This carries everything outboard of a SCARA's elbow. Elbow axis x 0, tool shaft x 175, heights from the table, mm.

Elbow reducer below: 60 spigot, face at 215.5, sixteen M3 on 54 from 11.25°. Motor adapter above it: 44 spigot, 68 across, on 225.5. Shaft's lower nut: 42 body, seat 230, six M3 on 48; its cover seats at 219. Upper nut's plate: 62 spigot, on 284, six M3 at radius 34; its belts come from −x. Idler slide: on 226 at (89, −18.3), ±2 along x.

Motor supports, on 252: (77.2, 44.4), (109.7, 45.4), (132.2, 21.4), M5; (34, 46), (59.5, 46), (39.5, −12.5), M4. User panel's posts, on 234.5: (−6, ±40), (16, −40), M5. Earth lug, on 252: (−21.5, −38.5), M4. A plastic cover closes at 250, M4 at (147, ±41.5), (−36.5, ±28); its moulding gate, 16 long at x 60 on the −y side, leaves up to 0.5 proud of the inner half of its seam face.

The link's top passes at 212; its 24 mm buffer, 59 from the elbow toward the shoulder and standing up to 219, must stop us just past 141°. Loads: 34 N m, 416 N along the shaft, belts 332 N. 600 a year.

So many seats at different heights call for a casting: A356, gravity die cast, then milled from both sides. It is a tray with a 7 mm floor and 6.5 mm walls up to the seam, and a lip inside the seam that the cover fits over.

Both nuts guide one shaft, so their seats must share an axis. I raise a tower from the floor to 284 and bore its 62 mm seat in line with the 42 mm one below. The tower is a 220° arc, open toward the elbow, where the belts enter.

The motor supports are 12 mm bosses, webbed to the wall where they stand near it. Three lugs take screws that tension the belts. The idler slides on a milled face, guided by a slot in the floor.

Under the elbow a 90 mm boss carries the reducer. A lug beside it spans ±25° and reaches down to 213. With the buffer's 12 mm radius at 59 mm adding 11.7°, it stops the arm at 143.3°.

CAD program (build123d, mm):

```python
"""Arm frame."""

import math
from dataclasses import dataclass
from build123d import *

UP = (0, 0, 1)
DOWN = (0, 0, -1)
PITCH = {3: 0.5, 4: 0.7, 5: 0.8, 6: 1.0, 8: 1.25, 10: 1.5}
CLEAR = {3: 3.4, 4: 4.5, 5: 5.5}


def polar(r, angle, about=(0, 0)):
    return (about[0] + r * math.cos(math.radians(angle)), about[1] + r * math.sin(math.radians(angle)))


def circle_of(n, d, start=0, about=(0, 0)):
    return [polar(d / 2, start + k * 360 / n, about) for k in range(n)]


def both_y(*points):
    return [(x, s * y) for x, y in points for s in (1, -1)]


def level(points, z):
    return [(x, y, z) for x, y in points]


@dataclass
class Holes:
    """Like holes, drilled along way from spots on a face. kind: drill, tap or ream. cbore: diameter and depth. sink: a 90 degree countersink."""
    spots: list
    way: tuple
    d: float
    depth: float
    kind: str = "drill"
    through: bool = True
    cbore: tuple = None
    sink: float = None

    @property
    def pilot(self):
        return {"drill": self.d, "ream": self.d - 0.2, "tap": round(self.d - PITCH.get(self.d, 0) + 0.001, 1)}[self.kind]

    @property
    def pilot_depth(self):
        return self.depth + (0 if self.through else 1.5 * PITCH[self.d] + 0.2 if self.kind == "tap" else 0.7)


def tapped(spots, way, d, depth, through=False, sink=None):
    return Holes(spots, way, d, depth, "tap", through, sink=sink)


ARM_LENGTH = 175
DRAFT = 1.5
LEAD_IN = 0.5
EDGE_BREAK = 0.3
THICK = 4.76
GROOVE_DEPTH = 1.15
CORD = 1.5


@dataclass
class Servo:
    square: float
    corner_d: float
    flange_t: float
    body: float
    encoder: float
    pilot_d: float
    pilot_h: float
    screws: list
    shaft_d: float
    shaft: float


@dataclass
class Reducer:
    """A hat-type strain wave unit with its crossed roller bearing. z = 0 is the circular spline's face."""
    outer_d: float
    spigot_d: float
    length: float
    outer_circle: float
    inner_circle: float
    wave_d: float  # the mean; the ellipse's long axis is 2 % more
    small_seal: float
    large_seal: float
    hub: tuple
    servo: Servo


SERVO_100 = Servo(40, 54, 5, 52, 18, 30, 2.5, circle_of(2, 46, 45), 8, 25)
SIZE_17 = Reducer(80, 60, 32.5, 74, 54, 41.6, 45, 63, (-8, 1), SERVO_100)
INNER_SCREWS = 16
INNER_START = 11.25
SEAT_DEPTH = 2
LINK_SEAT_2 = 183
SEAL_ROOM = 2 * CORD + 0.2
QUILL = (ARM_LENGTH, 0)
FRAME_Z = 220
SEAM_Z = 250
ARM_HALF, TAIL_X, TAIL_R, NOSE_R, ARM_TAPER, ARM_BLEND = 57, -50, 54, 42, 11, 250
FRAME_EDGE = 2.5
FRAME_WALL, FLOOR_Z, LIP_INSET, LIP_Z, BOSS_Z, BOSS_R = 6.5, 227, 3.2, 251.5, 252, 6
J2_SEAT_Z = LINK_SEAT_2 + SIZE_17.length
J2_BOSS_D = 90
J2_BORE = 44  # passes the wave generator's long axis, 42.5
LUG_R, LUG_HALF, LUG_Z = 66, 25, 213  # meets the link's buffer
ADAPTER_D = 68
ADAPTER_Z = 225.5
ADAPTER_SCREWS = [polar(30.5, a) for a in (0, 112.5, 180, 270)]  # one stands off its quarter, so the adapter goes on one way
FLUTES = both_y((147, 41.5), (-36.5, 28))
GATE_X = 60
GATE_POCKET_L, GATE_POCKET_W, GATE_POCKET_R, GATE_POCKET_DEPTH, GATE_LAND = 30, 16, 6, 1, 0.85
EARTH_BOSS = (-21.5, -38.5)  # as high as the frame's rim, so that a key swings over it with the panel in place
PANEL_POSTS = [(-6, 40), (-6, -40), (16, -40)]
POST_Z = 234.5
POST_STUD = 9
NUT_BODY_D = 42
NUT_CIRCLE = 48
SPLINE_SEAT_Z = 230
SPLINE_PAD_Z = SPLINE_SEAT_Z + 1
TOWER_R, TOWER_BORE, TOWER_Z, TOWER_HALF, TOWER_WAY = 34, 62, 284, 110, 8
TOWER_SCREWS, TOWER_DOWEL = [polar(TOWER_R, TOWER_WAY + a) for a in range(-100, 101, 40)], polar(TOWER_R, TOWER_WAY + 80)
NUT_PLATE_D = 75
NUT_COVER_Z, NUT_COVER_STEPS, NUT_COVER_SCREWS = 219, ((70, 6), (56, 14), (38, 26.5)), circle_of(3, 63)
NUT_PAD_D, NUT_PAD_DRAFT = NUT_COVER_STEPS[0][0] + 1, 3  # the frame's pad for the nut cover
BELT_PITCH = 3
MODULE = BELT_PITCH / math.pi
PINION_TEETH, WHEEL_TEETH, IDLER_TEETH, SPLINE_TEETH, LIFT_TEETH, SCREW_TEETH = 18, 60, 20, 60, 32, 42
LIFT_BELT, FIRST_BELT, SECOND_BELT = 270, 240, 300  # pitch lengths


def centres(length, small, large):
    """The distance between two pulleys that a stock belt spans."""
    free = length - BELT_PITCH * (small + large) / 2
    return round((free + math.sqrt(free ** 2 - 2 * (MODULE * (large - small)) ** 2)) / 4, 2)


def around(centre, points):
    return [(centre[0] + x, centre[1] + y) for x, y in points]


LIFT_ANGLE, IDLER_ANGLE, ROLL_ANGLE = 164, 192, 140
LIFT_MOTOR = polar(centres(LIFT_BELT, LIFT_TEETH, SCREW_TEETH), LIFT_ANGLE, QUILL)
IDLER = polar(centres(SECOND_BELT, IDLER_TEETH, SPLINE_TEETH), IDLER_ANGLE, QUILL)
ROLL_MOTOR = polar(centres(FIRST_BELT, PINION_TEETH, WHEEL_TEETH), ROLL_ANGLE, IDLER)
SECOND_BELT_Z = 257
IDLER_SEAT_Z = 226
IDLER_FOOT = [(-52, -29, 3.5), (-34, -29, 10), (40.5, -22.5, 3.5), (43.5, 10.5, 3.5), (-8, 16, 12), (-52, -4, 3.5)]
IDLER_SCREWS, IDLER_TRAVEL = [(-43, -23.5), (33, -17), (36, 5)], 2  # all clear of the belts and the lift motor plate
GUIDE_D, GUIDE_Z, GUIDE_PLAY = 28, 223, 0.2  # a boss under the foot runs in a slot in the floor
UPRIGHT = (-43, -10.5)
LIFT_PLATE_Z = 284
LIFT_SLOTS = [(-21.5, 22.5), (11, 23.5), (33.5, -0.5)]
ROLL_SLOTS = [(-10.5, 27), (15, 27), (-5, -31.5)]
JACK_H = 12.5
ROLL_TAB = 35
LIFT_POSTS, ROLL_BOSSES = around(LIFT_MOTOR, LIFT_SLOTS), around(ROLL_MOTOR, ROLL_SLOTS)
JACK_LUG_T = 7
JACK_LUG_H = 6
JACK_SEAT = 1
LIFT_JACK = ((127.5, 42.5, LIFT_PLATE_Z + THICK / 2), 180, (-5, 4))
ROLL_JACK = ((*polar(ROLL_TAB + 10.5, ROLL_ANGLE, ROLL_MOTOR), BOSS_Z + JACK_H), ROLL_ANGLE - 180, (-5, 5))
IDLER_JACK = ((26.5, IDLER[1] + UPRIGHT[1], SECOND_BELT_Z), 0, (-23, 4.5))


def cut_holes(*sets):
    """Drills sets of holes in the part that is being built. Threads stand at their major diameter."""
    tools = []
    for h in sets:
        r, end = h.d / 2, h.depth
        mouth = h.cbore[0] / 2 if h.cbore else r
        section = [(0, 0), (h.sink / 2, 0), (mouth, h.sink / 2 - mouth)] if h.sink else [(0, 0), (mouth, 0)]
        if h.cbore:
            section += [(mouth, h.cbore[1]), (r, h.cbore[1])]
        if h.through:
            section += [(r, end), (0, end)]
        else:
            section += [(r, end), (h.pilot / 2, end), (h.pilot / 2, h.pilot_depth), (0, h.pilot_depth + 0.18 * h.pilot)]
        tool = Solid.revolve(Face(Wire.make_polygon([(x, 0, z) for x, z in section])), 360, Axis.Z)
        tools += [Plane(spot, z_dir=h.way).location * tool for spot in h.spots]
    add(tools, mode=Mode.SUBTRACT)


def spin(points, mode=Mode.ADD, at=(0, 0)):
    """Revolves a section of (radius, z) about an upright axis."""
    section = Face(Wire.make_polygon([(at[0] + r, at[1], z) for r, z in points]))
    revolve(section, Axis((*at, 0), UP), mode=mode)


def barrel(d, z0, z1, at=(0, 0), mode=Mode.ADD, taper=0):
    """A round boss or bore from z0, where it is d across, to z1."""
    spin([(0, z0), (d / 2, z0), (d / 2 - abs(z1 - z0) * math.tan(math.radians(taper)), z1), (0, z1)], mode, at)


def seat(d, mouth, floor, at=(0, 0)):
    """A bored seat with a lead-in at its mouth."""
    way = math.copysign(LEAD_IN, floor - mouth)
    spin([(0, mouth), (d / 2 + LEAD_IN, mouth), (d / 2, mouth + way), (d / 2, floor), (0, floor)], Mode.SUBTRACT, at)


def rounded_box(width, span, radius):
    """A sketch: centred in x, from span[0] to span[1] in y."""
    with BuildSketch() as sketch:
        with Locations((0, sum(span) / 2)):
            RectangleRounded(width, span[1] - span[0], radius)
    return sketch.sketch


def rounded_polygon(corners):
    """A sketch from corners (x, y, radius), listed anticlockwise."""
    with BuildSketch() as sketch:
        Polygon(*[c[:2] for c in corners], align=None)
        for x, y, r in corners:
            if r:
                fillet(sketch.vertices().sort_by_distance((x, y, 0))[0], r)
    return sketch.sketch


def wrap(r1, r2, span):
    """A sketch round two circles, the second span along x."""
    lean = math.degrees(math.acos((r1 - r2) / span))
    with BuildSketch() as sketch:
        with BuildLine():
            ThreePointArc(polar(r1, lean), (-r1, 0), polar(r1, -lean))
            Line(polar(r1, -lean), polar(r2, -lean, (span, 0)))
            ThreePointArc(polar(r2, -lean, (span, 0)), (span + r2, 0), polar(r2, lean, (span, 0)))
            Line(polar(r2, lean, (span, 0)), polar(r1, lean))
        make_face()
    return sketch.sketch


def sector(r0, r1, half, about=(0, 0)):
    """A sketch of a ring's sector about +x, with rounded corners."""
    with BuildSketch() as sketch:
        with BuildLine():
            ThreePointArc(*[polar(r1, a, about) for a in (-half, 0, half)])
            Line(polar(r1, half, about), polar(r0, half, about))
            ThreePointArc(*[polar(r0, a, about) for a in (half, 0, -half)])
            Line(polar(r0, -half, about), polar(r1, -half, about))
        make_face()
        fillet(sketch.vertices(), 2)
    return sketch.sketch


def raised(sketch, z0, z1, taper=0, mode=Mode.ADD):
    """Extrudes a sketch from z0 to z1; a positive taper narrows it on the way."""
    solids = []
    for face in sketch.faces():
        solid = Solid.extrude(Pos(0, 0, z0) * face, (0, 0, z1 - z0))
        if taper:
            sides = [f for f in solid.faces() if abs(f.normal_at().Z) < 0.5]
            solid = solid.draft(sides, Plane((0, 0, z0), z_dir=(0, 0, z1 - z0)), taper)
        solids.append(solid)
    add(solids, mode=mode)


def edges_at(part, z):
    return [e for e in part.edges() if all(abs(e.position_at(t).Z - z) < 1e-4 for t in (0, 0.5, 1))]


def lean(length, angle=DRAFT):
    return length * math.tan(math.radians(angle))


def arm_plan(inset=0):
    """The outline of the arm at the seam: round behind J2, straight, then tapering to the round nose."""
    nose, tip = NOSE_R - inset, 90 - ARM_TAPER
    tail = [polar(TAIL_R - inset, a, (TAIL_X + TAIL_R, ARM_HALF - TAIL_R)) for a in (90, 135, 180)]
    bend = ARM_LENGTH - (ARM_HALF - NOSE_R / math.cos(math.radians(ARM_TAPER))) / math.tan(math.radians(ARM_TAPER)) - lean(ARM_BLEND, ARM_TAPER / 2)
    blend = [polar(ARM_BLEND - inset, a, (bend, ARM_HALF - ARM_BLEND)) for a in (tip, 90 - ARM_TAPER / 2, 90)]
    with BuildSketch() as plan:
        with BuildLine():
            flank = [Line(polar(nose, tip, QUILL), blend[0]), ThreePointArc(*blend), Line(blend[2], tail[0]), ThreePointArc(*tail)]
            mirror(flank, Plane.XZ)
            Line(*both_y(tail[2]))
            ThreePointArc(*[polar(nose, a, QUILL) for a in (-tip, 0, tip)])
        make_face()
    return plan.sketch


RIM_BOSSES = LIFT_POSTS + ROLL_BOSSES + [EARTH_BOSS]
FRAME_TOP_HOLES = [
    Holes(level(circle_of(INNER_SCREWS, SIZE_17.inner_circle, INNER_START), ADAPTER_Z), DOWN, CLEAR[3], ADAPTER_Z - J2_SEAT_Z, cbore=(6, 4)),
    tapped(level(ADAPTER_SCREWS, ADAPTER_Z), DOWN, 3, 6.8),
    tapped(level(around(QUILL, TOWER_SCREWS), TOWER_Z), DOWN, 3, 9),
    Holes(level(around(QUILL, [TOWER_DOWEL]), TOWER_Z), DOWN, 3, 6, "ream", False),
    tapped(level(ROLL_BOSSES + [EARTH_BOSS], BOSS_Z) + level(FLUTES, LIP_Z), DOWN, 4, 9.5),
    tapped(level(LIFT_POSTS, BOSS_Z) + level(PANEL_POSTS, POST_Z), DOWN, 5, POST_STUD + 1.3)]
FRAME_LOW_HOLES = [
    tapped(level(circle_of(6, NUT_CIRCLE, 30, QUILL), NUT_COVER_Z), UP, 3, SPLINE_PAD_Z - NUT_COVER_Z, True),
    tapped(level(around(QUILL, NUT_COVER_SCREWS), NUT_COVER_Z), UP, 3, 7),
    tapped(level(around(IDLER, IDLER_SCREWS), FRAME_Z), UP, 4, FLOOR_Z - FRAME_Z, True, 4 + 2 * EDGE_BREAK)]
JACKS = LIFT_JACK, ROLL_JACK, IDLER_JACK
JACK_HOLES = [Holes([at], (*polar(1, way), 0), d, JACK_LUG_T + 0.3, kind) for (at, way, _), d, kind in zip(JACKS, (4, CLEAR[4], CLEAR[4]), ("tap", "drill", "drill"))]
JACK_SEAT_DROP = 4  # the face under a pulling screw's head is milled so far down


def lug_frame(jack):
    """In plan: the origin where the screw enters its lug, x along the screw."""
    return Location(jack[0][:2], jack[1])


def idler_seat():
    """The face on which the idler housing slides."""
    with BuildSketch() as face:
        add(Pos(IDLER) * rounded_polygon(IDLER_FOOT))
        offset(amount=IDLER_TRAVEL + 0.5, kind=Kind.ARC)
    return face.sketch


def guide_slot():
    with BuildSketch() as slot:
        with Locations(IDLER):
            SlotCenterToCenter(2 * IDLER_TRAVEL, GUIDE_D + GUIDE_PLAY)
    return slot.sketch


def gate_pocket():
    """Open toward the inside of the tray."""
    outer = GATE_LAND - ARM_HALF
    return Pos(GATE_X, 0) * rounded_box(GATE_POCKET_L, (outer, outer + GATE_POCKET_W), GATE_POCKET_R)


def frame_outside():
    with BuildPart() as tray:
        raised(arm_plan(), SEAM_Z, FRAME_Z, DRAFT)
        fillet(edges_at(tray, FRAME_Z), FRAME_EDGE)
    return tray.part


def frame_casting(stock=0):
    """A tray with the J2 boss and the stop lug below, and bosses, lugs and the screw nut's tower inside."""
    tower = Location(QUILL, TOWER_WAY)
    with BuildPart() as frame:
        add(frame_outside())
        raised(arm_plan(LIP_INSET), SEAM_Z, LIP_Z, 3)
        with BuildPart(mode=Mode.PRIVATE) as room:
            raised(arm_plan(FRAME_WALL), LIP_Z, FLOOR_Z, DRAFT)
            fillet(edges_at(room, FLOOR_Z), 3)
            for x, y in RIM_BOSSES + FLUTES + [polar(JACK_LUG_T / 2 + 1, ROLL_JACK[1], ROLL_JACK[0])]:
                if abs(y) > 25:  # webbed to the wall
                    raised(Pos(x, y) * Rot(0, 0, math.copysign(90 if x > 0 else 147, y)) * wrap(BOSS_R, BOSS_R, 15), LIP_Z, FLOOR_Z - 1, -DRAFT, Mode.SUBTRACT)
                else:
                    barrel(2 * BOSS_R, LIP_Z, FLOOR_Z - 1, (x, y), Mode.SUBTRACT, -DRAFT)
            raised(tower * sector(TOWER_R - 1, TOWER_R + 20, TOWER_HALF + 5), LIP_Z, FLOOR_Z - 1, -DRAFT, Mode.SUBTRACT)  # joins the tower to the wall
        add(room.part, mode=Mode.SUBTRACT)
        for at in RIM_BOSSES:
            barrel(2 * BOSS_R - 1.5, LIP_Z, BOSS_Z + stock, at, taper=3)
        for at in PANEL_POSTS:
            barrel(2 * BOSS_R - 0.6, FLOOR_Z, POST_Z + stock, at, taper=3)
        barrel(2 * TOWER_R, FLOOR_Z, SPLINE_PAD_Z, QUILL, taper=3)
        spread = lean(stock, 1)
        raised(tower * sector(TOWER_BORE / 2 - 1 + spread, NUT_PLATE_D / 2 - spread, TOWER_HALF), TOWER_Z + stock, FLOOR_Z - 1, -1)
        for jack in JACKS:
            front, (right, left) = 0.2 if jack is LIFT_JACK else -JACK_SEAT, jack[2]
            plan = rounded_polygon([(front, right, 1.5), (JACK_LUG_T, right, 1.5), (JACK_LUG_T, left, 1.5), (front, left, 1.5)])
            raised(lug_frame(jack) * plan, jack[0][2] + JACK_LUG_H, FLOOR_Z - 1, -1)
        barrel(J2_BOSS_D, FRAME_Z, J2_SEAT_Z - SEAT_DEPTH, taper=3)
        raised(sector(J2_BOSS_D / 2 - 5, LUG_R, LUG_HALF), FRAME_Z, LUG_Z, 2)
        underside = next(f for f in frame.faces().filter_by(Plane.XY) if abs(f.center().Z - FRAME_Z) < 1e-4)
        fillet(underside.inner_wires().edges(), 1.5)
        barrel(NUT_PAD_D, FRAME_Z, NUT_COVER_Z - stock, QUILL, taper=NUT_PAD_DRAFT)
    return frame.part


with BuildPart() as frame:
    add(frame_casting())
    chamfer(edges_at(frame, NUT_COVER_Z), EDGE_BREAK)
    raised(gate_pocket(), SEAM_Z - GATE_POCKET_DEPTH, LIP_Z, mode=Mode.SUBTRACT)
    seat(SIZE_17.spigot_d, J2_SEAT_Z - SEAT_DEPTH, J2_SEAT_Z)
    seat(J2_BORE, ADAPTER_Z, J2_SEAT_Z)
    barrel(SIZE_17.small_seal + SEAL_ROOM, J2_SEAT_Z, J2_SEAT_Z + GROOVE_DEPTH, mode=Mode.SUBTRACT)
    barrel(ADAPTER_D, ADAPTER_Z, FLOOR_Z, mode=Mode.SUBTRACT)
    raised(idler_seat(), IDLER_SEAT_Z, BOSS_Z, mode=Mode.SUBTRACT)
    raised(guide_slot(), GUIDE_Z, IDLER_SEAT_Z, mode=Mode.SUBTRACT)
    seat(TOWER_BORE, TOWER_Z, SPLINE_SEAT_Z, QUILL)
    seat(NUT_BODY_D, SPLINE_SEAT_Z, NUT_COVER_Z, QUILL)
    for jack in JACKS[1:]:
        with Locations(lug_frame(jack) * Pos(0, sum(jack[2]) / 2, jack[0][2] - JACK_SEAT_DROP)):
            Box(2, jack[2][1] - jack[2][0] + 2, 2 * JACK_LUG_H, align=(Align.MAX, Align.CENTER, Align.MIN), mode=Mode.SUBTRACT)
    cut_holes(*FRAME_TOP_HOLES, *FRAME_LOW_HOLES, *JACK_HOLES)

result = frame.part
```
